Design the removable front side cover of a slim pump case. Take x from the low end and z from the underside.

The case is 250 mm long and 200 mm high, but only 118 mm high up to x 127, where a top plate lies at z 118, flush with the frame's edges. The cover closes against those edges. Five tabs with M3 nuts lie 2 mm behind them, at (x, z) = (11, 6), (220, 6), (19, 112), (141, 194) and (212.5, 173.5). At each tab the frame's edge, which runs 4.5 mm or more from the screw's axis, has a notch 15 mm wide and 2 mm deep, centred on the tab; at (19, 112) the edge of another frame sheet ends it at x 12.5. The screws are M3 pan heads, 5.6 mm across and 2.4 mm high.

Electronics behind the region x 0 to 100, z 10 to 108 give off up to 6 W and need air. Like units stand alongside, so nothing may project more than 3 mm from the frame's edges, screw heads included. Expect solvent splashes. Yearly need: 1,000.

The tabs lie 2 mm behind the plane on which the cover rests, so the sheet has to reach them. Five pressed dimples, 2 mm deep, do that, and they also sink the screw heads to 0.4 mm above the outer face. With the 1 mm sheet, the projection is 1.4 mm.

Each dimple is about 15 mm across at its rounded mouth and has a flat floor of 7.4 mm, which leaves room round a 5.6 mm head. Four run out over the cover's edge, because their tabs lie 6 mm or less from it. The notches in the frame's edges let the dimples in: 4.5 mm from its middle, a dimple is only 12.3 mm wide. The one at (19, 112) thus starts at x 12.8 there, just clear of the sheet that ends at x 12.5.

The blank is laser-cut stainless steel 304, which stands up to the solvents. Over the low end the sheet stops at z 117.7, 0.3 mm under the top plate. Sixteen slots of 3 x 38 mm, in four groups in front of the electronics, open about 1,800 mm² for air.

The part in build123d (millimetres):

```python
"""Front cover."""

from math import hypot
from build123d import *

LENGTH, WIDTH, HEIGHT = 250, 58, 200
STEP_X, DECK_Z = 127, 118
COVER_T = 1
CORNER_R, STEP_R, PLATE_GAP = 3, 2, 0.3
VENT_W, VENT_H, VENT_PITCH, VENT_COUNT = 3, 38, 7.5, 4
VENT_GROUPS = [(x, z) for x in (46, 91) for z in (29, 88.5)]
SIGHT_AT, SIGHT_L, SIGHT_W = (227, 113), 31, 6
DIMPLE_D, DIMPLE_FLAT_D, DIMPLE_DEPTH, DIMPLE_R = 13.5, 8.5, 2, 1.5
FLOOR_TABS, DECK_TAB, ROOF_TAB, SHELF_TAB = [(11, 6), (220, 6)], (19, 112), (141, 194), (212.5, 173.5)
COVER_SCREWS = [*FLOOR_TABS, DECK_TAB, ROOF_TAB, SHELF_TAB]
CLEAR = {2: 2.4, 2.5: 2.9, 3: 3.4, 4: 4.5}
X = Vector(1, 0, 0)
Y = Vector(0, 1, 0)


def frame(origin, z_dir, x_dir=None):
    """A place whose z points along z_dir."""
    return Plane(Vector(origin), x_dir or (Y if abs(z_dir.X) > 0.5 else X), z_dir).location


def half_section(points, plane=Plane.XZ, rounds=()):
    """The half section of a round piece from (radius, height) corners; a third item is the centre of an arc that ends there; rounds are (corner, radius)."""
    with BuildSketch(plane) as section:
        with BuildLine():
            for start, end in zip(points, [*points[1:], points[0]]):
                if len(end) == 2:
                    Line(start[:2], end)
                else:
                    first, last = Vector(start[:2]) - end[2], Vector(end[:2]) - end[2]
                    ThreePointArc(start[:2], (first + last).normalized() * first.length + end[2], end[:2])
        make_face()
        for corner, radius in rounds:
            fillet(section.vertices().sort_by_distance(corner)[0], radius)
    return section.sketch


def solid_section(outline, plane=Plane.XZ, rounds=()):
    """The half section between an outline and the axis."""
    return half_section([(0, outline[0][1]), *outline, (0, outline[-1][1])], plane, rounds)


def bore(places, d, depth):
    """Flat-bottomed holes that run down the -z of each place."""
    with Locations(*places):
        Cylinder(d / 2, depth, align=(Align.CENTER, Align.CENTER, Align.MAX), mode=Mode.SUBTRACT)


def cover_outline(plane):
    low = DECK_Z - PLATE_GAP  # a dimple passes under the top plate
    with BuildSketch(plane) as outline:
        Polygon((0, 0), (LENGTH, 0), (LENGTH, HEIGHT), (STEP_X, HEIGHT), (STEP_X, low), (0, low), align=None)
        fillet(outline.vertices().sort_by_distance((STEP_X, DECK_Z))[1:], CORNER_R)
        fillet(outline.vertices().sort_by_distance((STEP_X, DECK_Z))[0], STEP_R)
    return outline.sketch


def cover_slots(plane, sight_slot):
    with BuildSketch(plane) as slots:
        with Locations(*VENT_GROUPS), GridLocations(VENT_PITCH, 0, VENT_COUNT, 1):
            SlotOverall(VENT_H, VENT_W, rotation=90)
        if sight_slot:
            with Locations(SIGHT_AT):
                SlotOverall(SIGHT_L, SIGHT_W)
    return slots.sketch


def dimples(inward, depth, mode=Mode.ADD):
    """The five dimples, on the surface that lies so deep under the cover's outer face."""
    slope = (DIMPLE_D - DIMPLE_FLAT_D) / 2
    wider = depth * (hypot(DIMPLE_DEPTH, slope) - slope) / DIMPLE_DEPTH
    rim, floor, brim = (DIMPLE_D / 2 + wider, 0), (DIMPLE_FLAT_D / 2 + wider, DIMPLE_DEPTH), DIMPLE_D / 2 + DIMPLE_R
    section = solid_section([(brim, -COVER_T / 2), (brim, 0), rim, floor], rounds=[(rim, DIMPLE_R + COVER_T - depth), (floor, DIMPLE_R + depth)])
    with Locations(*[frame((x, inward * depth, z), inward * Y) for x, z in COVER_SCREWS]):
        add(Solid.revolve(section.face(), 360, Axis.Z), mode=mode)


inward = 1
sight_slot = False

with BuildPart() as sheet:
    extrude(cover_outline(Plane.XZ), amount=COVER_T, dir=inward * Y)
    dimples(inward, COVER_T)
    dimples(inward, 0, Mode.SUBTRACT)
    extrude(cover_outline(Plane.XZ), amount=WIDTH, both=True, mode=Mode.INTERSECT)
    bore([frame((x, 0, z), -inward * Y) for x, z in COVER_SCREWS], CLEAR[3], DIMPLE_DEPTH + COVER_T)
    extrude(cover_slots(Plane.XZ, sight_slot), amount=COVER_T, both=True, mode=Mode.SUBTRACT)

result = sheet.part
```
